Front half of the body of a flour shaker shaped like a man: jacket, sleeves and legs. Datum: middle of the jacket's hem, on the seam plane x = 0, front toward +x.

- Rear half: outline at the seam 59 mm across the jacket, 84 across the sleeves, 55 across the legs, collar at z = 61. It has 2.2 mm sockets at (y, z) = (0, -12), (±34.5, 23) and (±34.5, 44), and a groove 1.4 mm deep, from 0.8 to 2.0 mm inside the outline.
- Head: a taper enters the collar, 42 mm in diameter there and 28 mm at 50 mm below. Its lower end needs steadying.
- Hands: elliptical stubs, 17 x 7.4 mm, rise 3 mm into the cuffs at y = ±35.6, z = 13.
- Shoes: the legs stand on a floor at z = -22 that rises 1 degree forward.
- Grip: 100 N.
- Simple raised decoration on the chest.
- 100,000 a year.

All the openings lie across the seam, so the shell can draw straight forward from it. I make it an injection moulding in polystyrene, which is stiff under the grip and takes solvent cement. The wall is 1.8 mm.

Cuffs and leg ends rise 1 degree from the seam, which gives them draft and matches the shoes' floor. A lip 0.9 mm wide and 1.2 mm high enters the rear half's groove, and five 2 mm pins, 3 mm long, enter its sockets. Lip and pins align the halves while the cement sets.

The collar and cuffs are cut 0.1 mm clear of the head's taper and the hands' stubs, for cement. A 1.2 mm rib at z = 19.5 is cut to the same taper and steadies it 41.5 mm below the collar. Two bars with round ends, 38 mm long, stand 0.8 mm out of the chest.

The part in build123d (millimetres):

```python
"""Front shell. Origin: middle of the hem, on the seam."""

from functools import cache
from math import cos, radians, sin, tan
from build123d import *

COLLAR_Z = 109
CUFF_Z = 61
HEM_Z = 48
SHOE_H = 28
WALL = 1.8
DRAFT = 1
BORE_DRAFT = 0.7
ROOT_R = 0.6  # in inside corners
LEAD_IN = 0.4
BOND = 0.1  # gap on each side that the cement fills
TAPER_TOP_D = 42
TAPER_END_D = 28
TAPER_L = 50
TAPER_END_R = 5
JACKET_H = COLLAR_Z - HEM_Z
JACKET_D = 59
SHOULDER_R = 8
HEM_R = 1.5
HEM_SLOPE = 4  # draft under the hem
ARMS_W = 84
SLEEVE_DEPTH = 22
SLEEVE_BEND_R = 19
SLEEVE_SIDE_R = 22
SLEEVE_CORNER_R = 6
SLEEVE_EDGE_Y = 30.5
SLEEVE_BEVEL = 30  # the sleeve's inner face turns in toward the jacket
CUFF_H = CUFF_Z - HEM_Z
CUFF_R = 0.8
LEG_D = 32
LEG_Y = 11.5
LEG_BLEND_R = 2
ANKLE_DEPTH = 2  # the legs stand so deep in the shoes
LEG_L = HEM_Z - SHOE_H + ANKLE_DEPTH
BAR_HEIGHTS = (19.5, 37)  # raised bars on the chest, above the hem
BAR_L = 38
BAR_R = 1.1
BAR_OUT = 0.8
BAR_END_R = 1.3
LIP_H = 1.2  # stepped seam
SEAT_RIB_T = 1.2  # steadies the end of the head's taper
SEAT_RIB_X = 7  # it begins clear of the sleeves
SEAT_RIB_Z = 19.5
PIN_D = 2
PIN_L = 3
POST_D = 2.6  # carries a pin
PIN_Y = 34.5  # in the sleeves
PIN_HEIGHTS = (23, 44)
LEG_PIN_Z = -12
TENON_Y = 35.6
TENON_L = 17
TENON_W = 7.4
TENON_H = 3
UNDER_BASE = (Align.CENTER, Align.CENTER, Align.MAX)


def lean(length, angle=DRAFT):
    """How far a face at this angle runs out over this length."""
    return length * tan(radians(angle))


def polar(radius, angle):
    return radius * cos(radians(angle)), radius * sin(radians(angle))


def taper(gap=0):
    """The head's extension into the jacket, hanging from z = 0."""
    with BuildPart() as cone:
        Cone(TAPER_END_D / 2 + gap, TAPER_TOP_D / 2 + gap, TAPER_L, align=UNDER_BASE)
        fillet(cone.edges().sort_by(Axis.Z)[0], TAPER_END_R)
    return cone.part


def sleeve_section(inset, inner_y):
    """Level section of the left sleeve from inner_y outward."""
    with BuildSketch() as section:
        with Locations((0, inner_y)):
            Rectangle(SLEEVE_DEPTH - 2 * inset, ARMS_W / 2, align=(Align.CENTER, Align.MIN))
        with Locations((0, ARMS_W / 2 - SLEEVE_SIDE_R)):
            Circle(SLEEVE_SIDE_R - inset, mode=Mode.INTERSECT)
        fillet(section.vertices().group_by(Axis.Y)[1], SLEEVE_CORNER_R - inset)
    return section.sketch


def drafted_floor(z):
    """A plane that rises from the seam toward the front, for draft."""
    return Plane((0, 0, z), z_dir=(-lean(1), 0, 1))


def half_sleeve(inset):
    """The front half of the left sleeve, smaller by inset."""
    bend_y, bend_z = ARMS_W / 2 - SLEEVE_BEND_R, JACKET_H - SLEEVE_BEND_R
    inner_face = Plane((SLEEVE_DEPTH / 2, SLEEVE_EDGE_Y), z_dir=polar(1, 90 + SLEEVE_BEVEL))
    with BuildPart() as sleeve:
        with BuildSketch(Plane.XY.offset(bend_z)) as section:
            add(sleeve_section(inset, bend_y))
        revolve(section.sketch, Axis((0, bend_y, bend_z), (1, 0, 0)), 90)
        extrude(section.sketch, amount=bend_z, dir=(0, 0, -1))
        split(bisect_by=drafted_floor(CUFF_H + inset))
        fillet(sleeve.faces().sort_by(Axis.Z)[0].edges().sort_by(Axis.Y)[1:], CUFF_R)
        split(bisect_by=Plane.YZ)
        split(bisect_by=inner_face.offset(inset))
    return sleeve.part


def legs_section(inset=0):
    """Level section through both legs."""
    with BuildSketch() as section:
        with Locations((0, LEG_Y), (0, -LEG_Y)):
            Circle(LEG_D / 2 + LEG_BLEND_R)
        offset(amount=-LEG_BLEND_R - inset)
    return section.sketch


@cache
def half_suit(inset=0):
    """The front half of jacket, sleeves and legs as a solid, smaller by inset."""
    r, top = JACKET_D / 2 - inset, JACKET_H - inset
    sleeve = half_sleeve(inset)
    with BuildPart() as suit:
        with BuildSketch(Plane.XZ) as half:
            Polygon((0, inset - lean(r, HEM_SLOPE)), (r, inset), (r, top), (0, top), align=None)
            hem, shoulder = half.vertices().group_by(Axis.X)[-1].sort_by(Axis.Y)
            fillet(shoulder, SHOULDER_R - inset)
            fillet(half.vertices().sort_by_distance(hem)[0], max(HEM_R - inset, ROOT_R))
        revolve(axis=Axis.Z)
        with BuildSketch(Plane.XY.offset(CUFF_H)):
            add(legs_section(inset))
        extrude(amount=-CUFF_H - LEG_L - 1)
        split(bisect_by=drafted_floor(inset - LEG_L))
        fillet(suit.faces().sort_by(Axis.Z)[0].edges(), ROOT_R)
        split(bisect_by=Plane.YZ)
        add(sleeve)
        add(sleeve.mirror(Plane.XZ))
    return suit.part


def seam_face(inset):
    """The suit's section at the seam."""
    return half_suit(inset).faces().filter_by(Plane.YZ).sort_by(Axis.X)[0]


def pin_places():
    return Locations((0, LEG_PIN_Z), *[(y, z) for y in (PIN_Y, -PIN_Y) for z in PIN_HEIGHTS])


def shell_openings():
    """The ways through the suit for the head's taper, with a lead-in, and for the hands' tenons."""
    with BuildPart() as openings:
        with Locations((0, 0, JACKET_H)):
            add(taper(BOND))
            Cone(TAPER_TOP_D / 2 - ROOT_R, TAPER_TOP_D / 2 + ROOT_R, 2 * ROOT_R, align=UNDER_BASE)
        with BuildSketch(Plane.XY.offset(CUFF_H - 1)):
            with Locations((0, TENON_Y), (0, -TENON_Y)):
                Ellipse(TENON_L / 2 + BOND, TENON_W / 2 + BOND)
        extrude(amount=TENON_H + 1)
    return openings.part


def plain_shell(boss_d):
    """What the two shells share: wall, seat rib and bosses, on the +X side."""
    with BuildPart() as shell:
        add(half_suit())
        add(half_suit(WALL), mode=Mode.SUBTRACT)
        with BuildPart():
            with BuildSketch(Plane.YZ.offset(SEAT_RIB_X)):
                with Locations((0, SEAT_RIB_Z)):
                    Rectangle(JACKET_D - WALL, SEAT_RIB_T)
            extrude(amount=JACKET_D / 2, taper=-BORE_DRAFT)
            with BuildSketch(Plane.YZ):
                with pin_places():
                    Circle(boss_d / 2)
            extrude(amount=LEG_D / 2, taper=-DRAFT)
            add(half_suit(WALL / 2), mode=Mode.INTERSECT)
    return shell.part


def chest_bars():
    """The two raised bars on the chest, with round ends."""
    with BuildPart() as bars:
        with BuildSketch(Plane.YZ):
            with Locations([(BAR_R - BAR_OUT - JACKET_D / 2, z) for z in BAR_HEIGHTS]):
                Circle(BAR_R)
        revolve(axis=Axis.Z, revolution_arc=180)
        with BuildSketch(Plane.YZ):
            with Locations([(0, z) for z in BAR_HEIGHTS]):
                SlotOverall(BAR_L, 2 * BAR_END_R)
        extrude(amount=JACKET_D, mode=Mode.INTERSECT)
    return bars.part


with BuildPart() as shell:
    add(plain_shell(POST_D))
    add(chest_bars())
    extrude(seam_face(WALL / 2) - seam_face(WALL), amount=LIP_H, dir=(-1, 0, 0))
    with BuildSketch(Plane.YZ):
        with pin_places():
            Circle(PIN_D / 2)
    extrude(amount=-PIN_L, taper=DRAFT)
    chamfer(shell.edges().group_by(Axis.X)[0], LEAD_IN)
    add(shell_openings(), mode=Mode.SUBTRACT)

result = shell.part
```
